Each leg of a small belt conveyor ends in a foot plate; please design it. The leg is a 60 x 60 mm square tube, welded on upright. Two 6 mm gussets brace it on the outer side. They stand 36 mm apart and reach 94 mm from the leg's centre.

The foot is held to a steel floor plate by one M10 x 20 screw, 66 mm outward from the leg's centre, in a thread 10 mm deep. The floor plate ends 100 mm from that centre. On one of the four legs an M5 screw must connect an earth wire, but all four should be alike.

Conveyor and cartons together weigh 138 kg. It is a dry hall. Four per conveyor makes 800 a year.

At about 340 N a leg the load is small; welding and the screw decide the plate. I use 10 mm S235: it stays flat under the welds, and it leaves 10 mm of the M10 x 20 screw for the floor's thread.

The plate is 72 mm wide, 6 mm more than the leg on each side, so a fillet weld fits all round. Outward it runs to 98 mm, 4 mm beyond the gussets for their end welds and still 2 mm inside the floor plate's edge. Inward it ends 36 mm from the centre.

The 11 mm screw hole lies between the gussets, where the 16 mm head and a hex key have room. The M5 earth thread goes right through at 86 mm, in line with it, and is cut in every foot, which saves a second part number. The plate is laser-cut with 6 mm corners, tumbled, and painted with the frame. The M5 thread and a 14 mm circle round it on the top face are masked before painting, as the earth wire's terminal must sit on bare metal.

The part in CadQuery (millimetres):

```python
"""Conveyor foot."""

import cadquery as cq

CLEARANCE = {3: 3.4, 4: 4.5, 5: 5.5, 6: 6.6, 8: 9, 10: 11, 12: 13.5, 16: 17.5}  # ISO 273, medium

FOOT_T = 10
EARTH_OUT = 86  # earth screw of the frame

plate = (
    cq.Workplane("XY")
    .center((98 - 36) / 2, 0)
    .rect(98 + 36, 36 + 36)
    .extrude(FOOT_T)
    .edges("|Z")
    .fillet(6)
)

plate = (
    plate.cut(cq.Workplane("XY").center(66, 0).circle(CLEARANCE[10] / 2).extrude(FOOT_T))
    .cut(cq.Workplane("XY").center(EARTH_OUT, 0).circle(5 / 2).extrude(FOOT_T))
)

result = plate
```
